Where a spraying drone's leg meets its landing skid, this part joins a carbon tube to an aluminium one. The datum is the skid's axis: the skid is a 22 mm tube of 6061, and the leg, 22 mm outside and 19 mm inside, stands square to it on a line through that axis and ends 13 mm from it. A hard landing pushes along the leg with 880 N or pulls with 460 N, in mud, pesticide and washing water, and 400 joints are made a year.

Carbon can be glued but not welded, and a clamp round the skid would catch crops and mud. So the foot is welded to the skid and glued into the leg. It is 6061-T6, like the skid, which suits TIG welding.

It is turned from bar, then coped on the mill with a 22 mm cut square to its axis, so it sits on the skid like a saddle. The collar has the leg's 22 mm outside and stops the tube 13 mm from the skid's axis.

The spigot is 18.9 mm across, leaving 0.05 mm all round for glue, and 35 mm long. That gives about 2,000 mm² of bond, so the 460 N pull needs only 0.23 MPa, and the length keeps the leg from rocking. A 14 mm bore saves weight and leaves a 2.45 mm wall. Hard anodising comes after welding and before gluing. A 0.05 mm coat grows outward by half its thickness, which would cut the gap for glue to 0.025 mm, so the spigot is turned to 18.85 mm and measures 18.9 mm once coated.

CAD program (CadQuery, mm):

```python
"""Leg foot."""

import cadquery as cq

SKID_D = 22
LEG_D = 22
LEG_BORE = 19
FOOT_COLLAR, FOOT_SPIGOT = 13, 35
BOND = 0.1  # play of a bonded seat

FOOT_COPE = 6
LEG_FOOT = [(7, FOOT_COPE), (LEG_D / 2, FOOT_COPE), (LEG_D / 2, FOOT_COLLAR), ((LEG_BORE - BOND) / 2, FOOT_COLLAR), ((LEG_BORE - BOND) / 2, FOOT_COLLAR + FOOT_SPIGOT - 1),
            ((LEG_BORE - BOND) / 2 - 1, FOOT_COLLAR + FOOT_SPIGOT), (7, FOOT_COLLAR + FOOT_SPIGOT)]


def make_leg_foot():
    """Coped to the skid and TIG welded to it; the leg is bonded over its spigot."""
    skid = cq.Workplane("XZ").circle(SKID_D / 2).extrude(LEG_D, both=True)
    return (
        cq.Workplane("XZ")
        .polyline(LEG_FOOT)
        .close()
        .revolve(360, (0, 0, 0), (0, 1, 0))
        .cut(skid)
    )


result = make_leg_foot()
```
